- Lines one slot of a nine-tooth stator and keeps the winding off the iron.
- Slot, measured from the motor's axis: tooth tips end 13.5 mm out, floor 20.4 mm out, teeth 4 mm wide with parallel flanks, mouth 2.2 mm wide, corner radius 0.5 mm. Core bore 25 mm, rotor 24.2 mm.
- The core is 43.75 mm long, within 0.2 mm either way. End insulators close on both its faces and overhang the slot walls by 0.25 mm. Their skirts reach 3 mm into the core behind the liner, flush with the slot walls, and keep the winding's ends clear of bare iron.
- It goes in endways before winding. Then a 1.1 mm needle works through the mouth and must not catch it. Afterwards a paper wedge is pushed in endways, laps over the liner's lips and closes the mouth.
- 320 V supply, 155 °C.
- Needed: 27,000 a year.

The slot's room belongs to copper, so the liner has to be thin. Calendered aramid paper 0.2 mm thick stands 200 °C and folds cleanly. It is die-cut flat and creased to the slot's shape, with 0.05 mm play to the iron.

A liner that stopped at the tooth tips would leave bare corners beside the needle. Mine turns its lips down into the mouth as far as 12.6 mm from the axis, just short of the bore at 12.5 mm. The mouth keeps 2.2 - 2 × 0.25 = 1.7 mm open, 0.3 mm on each side of the needle.

It is 0.05 mm short at each end of its own core, so the end insulators close on the core and not on the paper, yet still trap it. A fixed length of 43.65 mm would suit a 43.75 mm core, but on the shortest, 43.55 mm, it would stand 0.1 mm proud and hold them off. So the blank is die-cut 45 mm long and, before it is creased, trimmed to 0.1 mm less than the measured core: 43.45 to 43.85 mm. That takes off at least 1.15 mm, a strip wide enough to shear cleanly, and one setting of the shear's stop serves all nine liners of a core. One shorter length for all, 43.45 mm, could leave 0.5 mm open at one end of the longest core and take that from the skirts' 3 mm. The model below is the liner for a 43.75 mm core, 43.65 mm long. Folds have a 0.25 mm inside radius, which follows the slot's rounded corners.

The part in build123d (millimetres):

```python
"""Slot liner."""

from math import cos, radians, sin, sqrt, tan
from build123d import *

TEETH = 9
STACK_L = 43.75  # stacked to this length within 0.2; a sheet more or less makes up for the strip's tolerance
TOOTH_W, TOOTH_TIP, SLOT_FLOOR_R = 4, 13.5, 20.4
SLOT_MOUTH = 2.2
LINER_T, LINER_PLAY, LINER_END_PLAY, LINER_BEND_R, LINER_LIP_END = 0.2, 0.05, 0.05, 0.25, 12.6
LINED = LINER_T + LINER_PLAY


def slope(angle):
    return tan(radians(angle))


HALF_PITCH = 180 / TEETH


def beside_slot(along, off):
    """A point given along and off the middle of a tooth, as seen from the next slot, which lies on +x."""
    c, s = cos(radians(HALF_PITCH)), sin(radians(HALF_PITCH))
    return along * c + off * s, off * c - along * s


def tip_corner(tip, half_gap):
    """Where a line across the tooth at tip meets a line that runs half_gap beside the slot's middle."""
    return beside_slot(tip, tip * slope(HALF_PITCH) - half_gap / cos(radians(HALF_PITCH)))


def mirrored(side):
    """One side of a slot's outline, and then the other."""
    return side + [(x, -y) for x, y in side[::-1] if y]


def slot_corners(inset, start):
    """A slot's outline, inset from the iron, from one side of its mouth at start round to the other."""
    tip, flank, floor, mouth = TOOTH_TIP + inset, TOOTH_W / 2 + inset, SLOT_FLOOR_R - inset, SLOT_MOUTH / 2 - inset
    return mirrored([(start, -mouth), tip_corner(tip, mouth), beside_slot(tip, flank), beside_slot(sqrt(floor**2 - flank**2), flank), (floor, 0)])


def liner_path():
    """The middle of a folded liner, from lip to lip; the lips turn down into the mouth and leave it open."""
    return slot_corners(LINED - LINER_T / 2, LINER_LIP_END)


def folded_section(path):
    with BuildSketch(mode=Mode.PRIVATE) as section:
        with BuildLine():
            FilletPolyline(path, radius=LINER_BEND_R + LINER_T / 2)
        trace(line_width=LINER_T)
    return section.sketch


LINER_L = STACK_L - 2 * LINER_END_PLAY  # for a core of just STACK_L; each liner is trimmed to suit its own core, as measured

with BuildPart() as liner:
    extrude(folded_section(liner_path()), LINER_L, dir=(0, 0, 1))

result = liner.part
```
